- Barrel and frame of a double-acting air cylinder; 20,000 a year. Datum: front face and bore axis.
- Piston: 20 mm bore, rear stop at 52 mm; its seal sweeps 20 to 49 mm.
- Front collar: 22 mm flange reaching 5.5 mm deep, then a 20 mm spigot with an O-ring at 7.1 to 8.5 mm. A DIN 472 22 x 1 ring holds it, front face at 1.5 mm.
- Air enters at 10.5 and 51 mm through M5 fittings, studs up to 4 mm.
- Two M5 socket screws, from either end, 36 mm apart across the axis.
- Two switches slide lengthwise, clamped by M3 square nuts (5.5 x 2.4 mm). Their tabs rest 18.5 mm from the axis; their cases hang 5.55 mm lower, starting 4.15 mm either side of the nuts' line.
- Loads: 1.5 MPa proof; 1.3 kN on the floor (15 mm circle) and on the ring, every stroke.
- Room: 40 x 40 x 62 mm. Light; dry air.

The switches need a straight slot along the whole length, so I extrude the section in 6063-T6 and machine only the ends, bore and holes. It is a 36 mm square with one corner cut back to 12.7 mm from the axis. An 8 mm rail stands there, its chamber 5.8 x 2.8 mm for the nuts, and the cases hang beside it with 0.25 mm below them.

The bore is blind, which saves a rear joint. The floor is 3 mm at its edge: 1.3 kN gives about 31 MPa there, under half of what the alloy bears for many cycles. A 30° lead-in opens the bore to 21.1 mm for the seals, and a 20.2 mm run-out at the floor ends the honing. Hard anodising gives the piston a wearing surface.

Ports go on a full face, where 8 mm of wall takes a 4.5 mm full thread. The 9 mm counterbores, 7 mm deep at both ends, sink the screw heads.

The model, in CadQuery:

```python
"""Body."""

import math
import cadquery as cq

BORE_D = 20
BODY_LENGTH = 56.5
EDGE = 0.3  # lead-ins and broken edges
SQUARE = 36
CORNER_D = 47
CORNER_R = 1
RAIL_ANGLE = 45
LAND = SQUARE / 2 * math.cos(math.radians(RAIL_ANGLE))  # the lands run from the middle of one face to the middle of the next
RAIL_W, RAIL_H, RAIL_R = 8, 5.8, 0.2
LIP_T = 1.1
MOUTH_W = 3.4
CHAMBER_W, CHAMBER_H = 5.8, 2.8  # takes a JIS B 1163 M3 square nut
BOLT_PITCH = 36
BOLT_HOLE_D = 5.5  # for ISO 4762 M5
COUNTERBORE_D, COUNTERBORE_EDGE = 9, 0.2
COUNTERBORE_DEPTH = 7  # at both ends
SEAT_D = 22
SEAT_DEPTH = 5.7
SEAL_LEAD_IN, SEAL_LEAD_ANGLE = 0.55, 30
SEAL_LEAD_LENGTH = SEAL_LEAD_IN / math.tan(math.radians(SEAL_LEAD_ANGLE))
RING_GROOVE_AT = 1.5
RING_GROOVE_D, RING_GROOVE_W = 23, 1.1  # DIN 472 for a 22 mm bore
FLOOR_AT = 52
FLOOR_RELIEF_D, FLOOR_RELIEF_DEPTH = 9, 0.4  # clears the rod's riveted end, in the middle of the piston's rear face
RUN_OUT_D, RUN_OUT_W = 20.2, 2  # for the hone, behind the piston's last land
RECESS_D, RECESS_DEPTH, RECESS_R = 20, 1.5, 0.5  # in the rear face
PIP_D, PIP_H = 6, 0.5
PORTS_AT = (10.5, BODY_LENGTH - 5.5)
AIRWAY_D = 1.5
M5, M5_PITCH, M5_TAP_DRILL, M5_MOUTH_D = 5, 0.8, 4.2, 5.4
PORT_THREAD_DEPTH = 4.5  # full thread of an ISO 16030 M5 air port, for studs up to 4 long
PORT_TAP_DEPTH = PORT_THREAD_DEPTH + 1.5  # with the lead of a form E bottoming tap
PORT_DEPTH = PORT_TAP_DEPTH + 1.5 * M5_PITCH


def half_section(*points):
    """A closed outline of (diameter, z) points, to revolve about z."""
    return cq.Workplane("XZ").polyline([(d / 2, z) for d, z in points]).close()


def round_edges(shape, z, *diameters):
    """The circles of these diameters at height z."""
    return shape.edges("%CIRCLE").filter(
        lambda edge: abs(edge.Center().z - z) < 1e-4 and any(abs(2 * edge.radius() - d) < 1e-4 for d in diameters))


def rail_bar(width, height, base=0):
    """A full-length bar on the rail's centre line, its base this far above the lands."""
    return (
        cq.Workplane("XY")
        .transformed(rotate=(0, 0, RAIL_ANGLE))
        .center(0, LAND + base + height / 2)
        .rect(width, height)
        .extrude(BODY_LENGTH)
    )


def body_extrusion():
    """The extrusion: a square with three trimmed corners, and the T-slot rail where the fourth is cut away."""
    chamber_floor = RAIL_H - LIP_T - CHAMBER_H
    return (
        cq.Workplane("XY")
        .rect(SQUARE, SQUARE)
        .extrude(BODY_LENGTH)
        .intersect(cq.Workplane("XY").circle(CORNER_D / 2).extrude(BODY_LENGTH))
        .cut(rail_bar(CORNER_D, SQUARE))
        .edges("|Z").fillet(CORNER_R)
        .union(rail_bar(RAIL_W, RAIL_H))
        .cut(rail_bar(CHAMBER_W, CHAMBER_H, chamber_floor))
        .cut(rail_bar(MOUTH_W, RAIL_H, chamber_floor))
        .edges("|Z")
        .filter(lambda edge: edge.Center().x < -CORNER_R and edge.Center().y > CORNER_R)
        .fillet(RAIL_R)
    )


def bolt_holes(z=0):
    return cq.Workplane("XY", origin=(0, 0, z)).polarArray(BOLT_PITCH / 2, RAIL_ANGLE, 360, 2)


body = body_extrusion()

# Blind bore with ring groove, collar seat, a lead-in for the seals and a run-out at the floor
groove_end = RING_GROOVE_AT + RING_GROOVE_W
body = body.cut(half_section(
    (0, 0), (SEAT_D + 2 * EDGE, 0), (SEAT_D, EDGE),
    (SEAT_D, RING_GROOVE_AT), (RING_GROOVE_D, RING_GROOVE_AT), (RING_GROOVE_D, groove_end), (SEAT_D, groove_end),
    (SEAT_D, SEAT_DEPTH), (BORE_D + 2 * SEAL_LEAD_IN, SEAT_DEPTH), (BORE_D, SEAT_DEPTH + SEAL_LEAD_LENGTH),
    (BORE_D, FLOOR_AT - RUN_OUT_W), (RUN_OUT_D, FLOOR_AT - RUN_OUT_W), (RUN_OUT_D, FLOOR_AT), (FLOOR_RELIEF_D, FLOOR_AT),
    (FLOOR_RELIEF_D, FLOOR_AT + FLOOR_RELIEF_DEPTH), (0, FLOOR_AT + FLOOR_RELIEF_DEPTH),
).revolve(360, (0, 0, 0), (0, 1, 0)))

# Rear recess with its pip
recess_floor = BODY_LENGTH - RECESS_DEPTH
body = body.cut(
    cq.Workplane("XY", origin=(0, 0, recess_floor)).circle(RECESS_D / 2).circle(PIP_D / 2).extrude(RECESS_DEPTH))
body = round_edges(body, recess_floor, RECESS_D, PIP_D).fillet(RECESS_R)
body = body.cut(  # takes the pip down to its height
    cq.Workplane("XY", origin=(0, 0, recess_floor + PIP_H))
    .circle((RECESS_D + PIP_D) / 4)
    .extrude(RECESS_DEPTH - PIP_H))
body = round_edges(body, BODY_LENGTH, RECESS_D).chamfer(EDGE)

# Mounting holes, counterbored from both ends
body = body.cut(bolt_holes().circle(BOLT_HOLE_D / 2).extrude(BODY_LENGTH))
for z in (0, BODY_LENGTH - COUNTERBORE_DEPTH):
    body = body.cut(bolt_holes(z).circle(COUNTERBORE_D / 2).extrude(COUNTERBORE_DEPTH))
for end in (0, BODY_LENGTH):
    body = round_edges(body, end, COUNTERBORE_D).chamfer(COUNTERBORE_EDGE)

# Ports and their airways
ports = [(0, at) for at in PORTS_AT]
body = (
    body.copyWorkplane(cq.Workplane("YZ", origin=(SQUARE / 2, 0, 0)))
    .pushPoints(ports).cskHole(M5, M5_MOUTH_D, 90, PORT_TAP_DEPTH)
    .pushPoints(ports).hole(M5_TAP_DRILL, PORT_DEPTH)
    .pushPoints(ports).hole(AIRWAY_D, SQUARE / 2)
)

result = body
```
